- Closes the rear of a duct robot's sheet-steel tub and carries its rear connections. It is also ballast: at least 1.2 kg.
- Datum: middle of the lower edge; x to the robot's left, z up.
- Tub section: 200 wide, 80.5 high, lower corners 3.9 outside radius, 1.9 sheet. The tub is welded to the front face.
- Hose spigot, 50 outside diameter: x 0, z 38.5, welded in.
- Tether socket, 23.6 body, four M3 screws on 26 x 26: x -50, z 53.5.
- M6 tow eye, 13 long: x 52, z 22.5.
- Lamp, M10 x 1 stem, 10 long: x 60, z 60.5.
- Deck lies above: M4 screws at x ±70, and a camera bracket's at ±5.5, all 6.35 from the rear face.
- Loads: 200 N on the tow eye and 85 N on the spigot, both rearward.
- Dusty air; hands touch the outside. 200 a year.

The wall has to hold threads from two directions and weigh at least 1.2 kg, so it is one piece of 12.7 mm S235 bar instead of sheet with nuts. At 200 x 80.5 mm less its holes, it weighs 1.35 kg.

The thickness takes the M6, M10 x 1 and M3 threads directly. It also leaves room for M4 threads 9 mm deep in the top edge, on the bar's mid-thickness. Those at x ±5.5 end 8 mm above the spigot's hole.

It is milled because the holes come from the rear face and from the top. The spigot's hole is 50.2 mm, a close fit for welding. The M3 holes are blind, 7 mm deep, so no dust passes them. The lower corners follow the tub's 3.9 mm bend, which keeps the weld seam even. The rear face's edges are broken by 0.3 mm for the hands.

CAD program (build123d, mm):

```python
"""Rear wall. Flat bar: it takes the threads of tow eye, socket, lamp and deck, and its weight holds the tail down.

Drawn where it sits in the robot: the brief's datum, the middle of the lower edge, is at x 0, z 23.5; the rear face is at y 335, y pointing rearward.
"""

from build123d import *

THIN, LIGHT, HEAVY, PLATE = 0.91, 1.52, 1.9, 2.66  # 20, 16, 14 and 12 gauge
BEND_R = 2
THIN_R, LIGHT_R, HEAVY_R, PLATE_R = (BEND_R + t for t in (THIN, LIGHT, HEAVY, PLATE))  # outside of a bend
SEAM = 0.2  # play of the welded spigot in its hole, on the diameter
EDGE_BREAK = 0.3  # chamfer round the rear face, where a hand meets it
BODY_W, BODY_L, BELLY, RIM = 200, 335, 23.5, 104
REAR_T = 12.7
SCREW_IN, REAR_SCREW_Y = 12, BODY_L - REAR_T / 2
FRONT_SCREWS, REAR_SCREWS = ([(s * 70, y) for s in (1, -1)] for y in (SCREW_IN, REAR_SCREW_Y))
REAR_LAMP, SOCKET, TOW_EYE = (60, 84), (-50, 77), (52, 46)  # x and z on the rear wall
SOCKET_HOLE = 24
SOCKET_PITCH = 26
SOCKET_SCREWS = [(SOCKET[0] + x * SOCKET_PITCH / 2, SOCKET[1] + z * SOCKET_PITCH / 2) for x in (1, -1) for z in (1, -1)]
SPIGOT_Z = 62
SPIGOT_D = 50
THREAD_DEEP = 9
REAR_CAMERA_SCREWS = [(x, REAR_SCREW_Y) for x in (5.5, -5.5)]


def seat(at, z_dir, x_dir=None):
    """A place whose z points along z_dir."""
    return Plane(at, x_dir=x_dir, z_dir=z_dir).location


def outline(*corners):
    """A face through corners (x, y) or (x, y, radius)."""
    if sum(a[0] * b[1] - b[0] * a[1] for a, b in zip(corners, corners[1:] + corners[:1])) < 0:
        corners = corners[::-1]
    with BuildSketch() as face:
        Polygon(*[c[:2] for c in corners], align=None)
        for x, y, radius in (c for c in corners if len(c) > 2):
            fillet(face.vertices().sort_by_distance((x, y, 0))[0], radius)
    return face.sketch


def flange(plane, t, *corners):
    """Adds a flat of sheet on a plane."""
    extrude(plane * outline(*corners), t, dir=plane.z_dir)


REAR_FACE = Plane((0, BODY_L, 0), (1, 0, 0), (0, -1, 0))


def on_rear(x, z):
    return seat((x, BODY_L, z), (0, 1, 0), (1, 0, 0))


def mirrored(*corners):
    """The corners of one side, and those of the other on the way back."""
    return *corners, *[(-x, *rest) for x, *rest in corners[::-1]]


with BuildPart() as wall:
    flange(REAR_FACE, REAR_T, *mirrored((BODY_W / 2, BELLY, HEAVY_R), (BODY_W / 2, RIM)))
    chamfer(wall.faces().sort_by(Axis.Y)[-1].edges(), EDGE_BREAK)
    for at, d in (((0, SPIGOT_Z), SPIGOT_D + SEAM), (SOCKET, SOCKET_HOLE), (TOW_EYE, 6), (REAR_LAMP, 10)):  # the last two M6 and M10 x 1
        with Locations(on_rear(*at)):
            Hole(d / 2, REAR_T)
    with Locations(*[on_rear(*at) for at in SOCKET_SCREWS]):
        Hole(1.5, THREAD_DEEP - 2)  # M3
    with Locations(*[(x, y, RIM) for x, y in REAR_SCREWS + REAR_CAMERA_SCREWS]):
        Hole(2, THREAD_DEEP)  # M4

result = wall.part
```
